A sprung arm keeps a label web taut, and the web runs round a free-turning roller at the arm's end. The roller turns on a fixed stainless axle, 10 mm in diameter, with 157 mm between the arm's face and a retaining washer 12 mm across. The web is 140 mm wide, with its edges 13.35 mm from the arm's face and 3.65 mm from the washer. It runs at up to 255 mm/s in short starts and stops, and pulls with 2 to 13 N; it may wrap halfway round. The roller has to start easily, and no oil may reach the adhesive labels. Five a year are needed, for a dry indoor machine.

No oil and very little load point to a plain roller that is its own bearing. Acetal runs dry on stainless steel. With the web wrapped halfway round, the axle carries 2 × 13 = 26 N over 10 × 156 mm, under 0.02 MPa. Ball bearings would take less of the web's pull at 13 N, but they would add parts, seal drag and grease, and the web turns a plain roller without them.

The roller is a piece of 20 mm bar, 156 mm long. That leaves 1 mm of end play on the axle. Wherever the roller stands in that play, it reaches at least 2.65 mm beyond the web's edge at the washer, and 12.35 mm at the arm. The bore is 10.2 mm, 0.2 mm over the axle, so the roller stays free. At 255 mm/s it turns at 4 revolutions a second.

It weighs about 50 g, so its inertia costs the web little. Friction on the axle costs more: at a coefficient of 0.2 it takes 0.2 × 26 × 5 / 10 = 2.6 N when the web pulls with 13 N, and 0.4 N when it pulls with 2 N. The web still turns the roller, since it grips at twice the axle's radius. The bar is faced and drilled from both ends, because one drill would wander over 156 mm. The edges are chamfered.

CAD program (build123d, mm):

```python
"""Dancer roller."""

from build123d import *

EDGE = 0.5  # lead-in chamfer on turned pieces
DANCER_ROLLER, DANCER_AXLE = (20, 156), (10, 157)


def stepped(steps, hollow=False):
    """Radius and height of each corner along a stepped shaft or bore; ends and leading shoulders are chamfered."""
    way, points, z = (1 if hollow else -1), [], 0
    for k, (d, length) in enumerate(steps):
        r = d / 2
        before, after = (k == 0 or way * (steps[k - 1][0] - d) > 3 * EDGE), (k == len(steps) - 1 or way * (steps[k + 1][0] - d) > 3 * EDGE)
        points += [(r + way * EDGE, z), (r, z + EDGE)] if before else [(r, z)]
        z += length
        points += [(r, z - EDGE), (r + way * EDGE, z)] if after else [(r, z)]
    return points


def tapered(steps, nose):
    """The corners of a stepped shaft with a long lead-in at its start."""
    return [(steps[0][0] / 2 - nose[0], 0), (steps[0][0] / 2, nose[1])] + stepped(steps)[2:]


def turn(steps, bore=None, nose=None):
    """Revolves a stepped shaft, with or without a stepped bore, about z."""
    outside = tapered(steps, nose) if nose else stepped(steps)
    inside = stepped(bore, hollow=True) if bore else [(0, 0), (0, outside[-1][1])]
    with BuildSketch(Plane.XZ) as half:
        Polygon(*outside, *inside[::-1], align=None)
    revolve(half.sketch, Axis.Z)


DANCER_ROLLER_BORE = [(DANCER_AXLE[0] + 0.2, DANCER_ROLLER[1])]

with BuildPart() as roller:
    turn([DANCER_ROLLER], DANCER_ROLLER_BORE)

result = roller.part
```
